The knuckle and the middle joint of a robot finger turn on the same kind of pin. With four fingers, that is eight in a hand and 16,000 a year.
- It crosses a finger segment 16 mm wide, whose two cheeks are 2 mm thick and bored 2.5 mm. Each has an outside seat, 3.8 mm across and 0.5 mm deep, so the seats are 15 mm apart.
- At the knuckle, fixed cheeks lie from 4.3 to 5.9 mm on each side of the middle, and the pin turns in them. Between them the finger's crank, on which the drive pulls, hangs on the same pin, with cheeks from 2.6 to 4.2 mm on each side.
- At the middle joint, the tip's lugs and a sleeve of 2.6 mm bore sit on it.
- The load is 150 N at most, shared by both sides.
- Neighbouring fingers pass close by, so it may stand out by no more than 0.5 mm at either end.
- A technician has to be able to take it out.

Below their seats the cheeks are only 1.5 mm thick, too little for a pilot and a proper thread. So the pin carries the thread: it runs through both cheeks and is tapped M1.6 in its far end for a flat-headed screw.

The shank is 2.48 mm, for 0.02 mm of play. The end screw should tighten on the pin and not squeeze the segment, but with both lengths at 15 mm, a pin that comes out short lets it squeeze. So the shank is made 15.05 to 15.1 mm long, and drawn at 15.075 mm, for seats 15 ± 0.05 mm apart. The pin then has up to 0.15 mm of end play, which the 0.5 mm allowed at either end has room for. The head is 3.6 mm across and 0.8 mm high, so it stands out by 0.3 mm, and by 0.45 mm at most with all the end play on its side. It has a slot for a screwdriver.

The thread is 3.6 mm deep and reaches past the shear planes between the cheeks, the inner of which lies 3.3 mm from the pin's end. There the section is a ring of 2.8 mm², which takes half the load: 75 / 2.8 = 27 MPa. Wear matters more than strength, so the pin is turned from 420 stainless, hardened and ground.

The model, in build123d:

```python
"""Pivot pin, along Z. The head bears at z = 0 and the shank runs down from there; the middle of the finger is at z = -7.5."""

from build123d import *

BORE = 2.5
PIN_THREAD = 1.6
PIN_PLAY = 0.02
PITCH = {1.6: 0.35, 2: 0.4, 3: 0.5}
HEAD_D = 3.6
HEAD_H = 0.8
SLOT_W = 0.5
SLOT_DEEP = 0.4
END_TAP = 3.6
END_DRILL = 4.4
SIDE_PLAY = 0.1  # each side of a tongue in its fork
SEGMENT_HALF = 8
SEGMENT_IN = 6
HEAD_SUNK = 0.5
CRANK_HALF = 4.2
BRACKET_HALF = SEGMENT_IN - SIDE_PLAY
BRACKET_SEAT = BRACKET_HALF - HEAD_H
POST_DRAW, POST_PIN_PLAY = 0.3, 0.03  # for the post pin only, another pin of this kind
PIVOT_SPARE = 0.075  # from 0.05 to 0.1: the pivot pin is so much longer than its seats are apart, so that the end screw tightens on it
LOW = (Align.CENTER, Align.CENTER, Align.MIN)
HIGH = (Align.CENTER, Align.CENTER, Align.MAX)
THROUGH_PINS = {"pivot_pin": (SEGMENT_HALF - HEAD_SUNK, HEAD_SUNK - SEGMENT_HALF), "post_pin": (BRACKET_SEAT, -BRACKET_HALF), "crank_pin": (CRANK_HALF, -CRANK_HALF)}


def drilled(d, start, way, depth, point=False):
    """A hole from start along way; a blind one ends in the drill's point."""
    plane = Plane(start, z_dir=way)
    hole = Solid.make_cylinder(d / 2, depth, plane)
    return hole.fuse(Solid.make_cone(d / 2, 0, 0.3 * d, plane.offset(depth))) if point else hole


def through_shank(kind):
    """A through pin's diameter, and its length under the head."""
    head, end = THROUGH_PINS[kind]
    play, short = (POST_PIN_PLAY, POST_DRAW) if kind == "post_pin" else (PIN_PLAY, 0)
    spare = PIVOT_SPARE if kind == "pivot_pin" else 0
    return BORE - play, head - end - short + spare


kind = "pivot_pin"

shank, length = through_shank(kind)
with BuildPart() as pin:
    Cylinder(HEAD_D / 2, HEAD_H, align=LOW)
    chamfer(pin.edges().sort_by(Axis.Z)[-1], 0.2)
    Cylinder(shank / 2, length, align=HIGH)
    add(drilled(PIN_THREAD, (0, 0, -length), (0, 0, 1), END_TAP), mode=Mode.SUBTRACT)
    add(drilled(PIN_THREAD - PITCH[PIN_THREAD], (0, 0, -length), (0, 0, 1), END_DRILL, point=True), mode=Mode.SUBTRACT)
    with Locations((0, 0, HEAD_H)):
        Box(2 * HEAD_D, SLOT_W, 2 * SLOT_DEEP, mode=Mode.SUBTRACT)

result = pin.part
```
